Job: carry a robot's whole arm, and pass the reducer's torque to it.

Take the top of the arm's drive plate as zero, heights upward. The plate has a 10 mm pilot hole and six M5 clearance holes on a 23 mm circle. Two angular contact bearings, 25 × 42 × 9, back to back, stand at 22 to 31 and 66 to 75 mm, with a spacer between. An M25 × 1 nut, 6 mm high, preloads them from above. A seal for a 24 mm shaft has its lip at about 86 mm. The reducer's thin cup sits at 88.5 mm: bore 11, six M4 clearance holes on a 17 mm circle. It must run true with the bearings.

At full reach, a 10 kg load at 435 mm and the arm's own weight tilt the shaft with about 53 N·m. Peak torque is 14 N·m. No play is allowed. The reducer's grease reaches the seal; the air outside is clean-room air.

The tilting moment governs. At the lower bearing it bends a solid 25 mm section with 32 × 53,000 / (π × 25³) = 35 MPa. Stainless 303 takes that easily, turns well and needs no plating.

The foot is 33 mm across, wide enough for six M5 threads on the 23 mm circle, with a pilot 3 mm high for the plate. It narrows to 30 mm for the last 0.5 mm below the bearing, so it touches only the inner ring.

Above that nothing is larger than 25 mm, so bearings and spacer go on from the top: the 25 mm seat, the M25 × 1 thread with a relief at each end, then a 24 mm land for the seal. The nut comes the same way and must pass that land. An M25 × 1 nut's bore may be as small as 25 − 1.083 = 23.92 mm, which would jam there and score it, so the nut must be bored to 24.05 to 24.15 mm before it is threaded; tolerance 6H allows up to 24.15. The top face has six M4 threads and a pilot 0.01 mm under the cup's bore.

It's turned in two chuckings. Bearing seats, seal land and upper pilot are then ground in one holding, which makes the cup run true with the bearings.

CAD program (FreeCAD, mm):

```python
"""Shoulder shaft."""

from math import cos, hypot, radians, sin, tan

import FreeCAD as App
import Part
from FreeCAD import Vector


def polar(radius, angle):
    return radius * cos(radians(angle)), radius * sin(radians(angle))


def circle_of(pcd, angles):
    return [polar(pcd / 2, a) for a in angles]


FIT, CLOSE_FIT = 0.04, 0.01  # a pilot is this much under its bore; the one that centres the reducer's cup is ground to the close fit
LEAD = 0.5  # lead-in of bores and pilots
PITCH = {4: 0.7, 5: 0.8}  # ISO metric
SIX = range(0, 360, 60)
UP, DOWN = Vector(0, 0, 1), Vector(0, 0, -1)
GAP, LID_T = 2, 6
TIP_T, PAD_PROUD = 7, 1
GUIDE_PROUD = 5  # at the arm's tip, the load's guides stand this far past the pads that carry it
TIP_Z = GUIDE_PROUD + PAD_PROUD
FORK_Z, FORK_T = TIP_Z + TIP_T, 22
LINK2_Z, LINK2_H = FORK_Z + FORK_T + GAP + LID_T, 27
LINK1_Z, LINK1_H = LINK2_Z + LINK2_H + GAP + LID_T, 34
LINK1_TOP = LINK1_Z + LINK1_H
COVER_Z, COVER_H = LINK1_TOP + 2 * GAP, 41
HOUSING_Z = COVER_Z + COVER_H
TURN_BEARING = (60, 90, 13, 74.4)  # RB6013 crossed roller
SHAFT_BEARING = (25, 42, 9, 31.4)  # 7905 angular contact, a preloaded pair back to back
TURN_SEAT_Z = 4
HUB_Z = LINK1_TOP - 5
TURN_BEARING_Z = HOUSING_Z + TURN_SEAT_Z
TURN_PULLEY_Z = TURN_BEARING_Z + TURN_BEARING[2]
SPIGOT_H = 2
SPLINE_SEAT_Z = 19
SHAFT_SEAL = (24, 32, 4)
SPLINE_T = 6
CUP_H = 23.5
CUP_BORE = 11
CUP_PCD = 17
SPLINE_Z = TURN_PULLEY_Z + SPLINE_SEAT_Z
CUP_Z = SPLINE_Z + SPLINE_T - CUP_H
SPACER_L = 35
LOCKNUT_T = 6
STUB_D, STUB_PCD, STUB_PILOT_D, PILOT_H, RING_STEP, SHAFT_STEP_D = 33, 23, 10, 3, 0.5, 30
LOWER_BEARING_Z = HUB_Z + SPIGOT_H
UPPER_BEARING_Z = LOWER_BEARING_Z + SHAFT_BEARING[2] + SPACER_L
HUB_BORE_H = UPPER_BEARING_Z + SHAFT_BEARING[2] - HUB_Z
LOCKNUT_Z = HUB_Z + HUB_BORE_H
DRIVE_PLATE_T = 9
SHAFT_Z = LINK1_Z + DRIVE_PLATE_T


def on(z, points):
    return [Vector(x, y, z) for x, y in points]


SHAFT_H = CUP_Z - SHAFT_Z
# Tapped holes: d, at, into, depth of the full size
SHAFT_HOLES = [
    (5, on(0, circle_of(STUB_PCD, SIX)), UP, 10),  # drive plate
    (4, on(SHAFT_H, circle_of(CUP_PCD, SIX)), DOWN, 9)]  # flexspline


def drill(part, patterns):
    """Cuts hole patterns in the part."""
    tools = []
    for d, at, into, depth in patterns:
        r = round(d - PITCH[d] + 0.01, 1) / 2
        tip = r / tan(radians(59))
        drill_depth = depth + 3 * PITCH[d] + 0.5
        hole = section([(0, 0), (d / 2, 0), (d / 2, depth), (r, depth), (r, drill_depth),
                        (0, drill_depth + tip)]).revolve(Vector(0, 0, 0), Vector(0, 0, 1), 360)
        turn = App.Rotation(Vector(0, 0, 1), into)
        tools += [hole.transformed(App.Placement(p, turn).toMatrix()) for p in at]
    return part.cut(tools)


def chamfered(points):
    """Corners (r, z), or (r, z, chamfer), as a plain list of points."""
    plain = []
    for before, p, after in zip(points[-1:] + points[:-1], points, points[1:] + points[:1]):
        if len(p) == 2:
            plain.append(p)
            continue
        for other in (before, after):
            share = p[2] / hypot(other[0] - p[0], other[1] - p[1])
            plain.append((p[0] + share * (other[0] - p[0]), p[1] + share * (other[1] - p[1])))
    return plain


def section(points):
    """Half a section through a round piece."""
    corners = [Vector(r, 0, z) for r, z in chamfered(points)]
    return Part.Face(Part.makePolygon(corners + corners[:1]))


THREAD_RELIEF = (23.4, 2)  # at both ends of the locknut's thread
THREAD_FROM = LOCKNUT_Z - SHAFT_Z
THREAD_TO = THREAD_FROM + LOCKNUT_T + LEAD


def shoulder_shaft_section():
    r, shoulder, land_r, land_z = SHAFT_BEARING[0] / 2, LOWER_BEARING_Z - SHAFT_Z, SHAFT_SEAL[0] / 2, THREAD_TO + THREAD_RELIEF[1]
    foot_r, head_r, relief_r, relief_z = (STUB_PILOT_D - FIT) / 2, (CUP_BORE - CLOSE_FIT) / 2, THREAD_RELIEF[0] / 2, THREAD_FROM - THREAD_RELIEF[1]
    return [(0, -PILOT_H), (foot_r, -PILOT_H, LEAD), (foot_r, 0), (STUB_D / 2, 0, LEAD), (STUB_D / 2, shoulder - RING_STEP, LEAD), (SHAFT_STEP_D / 2, shoulder - RING_STEP),
            (SHAFT_STEP_D / 2, shoulder), (r, shoulder), (r, relief_z), (relief_r, relief_z), (relief_r, THREAD_FROM), (r, THREAD_FROM), (r, THREAD_TO, LEAD), (relief_r, THREAD_TO),
            (relief_r, land_z), (land_r, land_z), (land_r, SHAFT_H, LEAD), (head_r, SHAFT_H), (head_r, SHAFT_H + SPIGOT_H, LEAD), (0, SHAFT_H + SPIGOT_H)]


shaft = section(shoulder_shaft_section()).revolve(Vector(0, 0, 0), Vector(0, 0, 1), 360)
shaft = drill(shaft, SHAFT_HOLES)

result = shaft
Part.show(result)
```
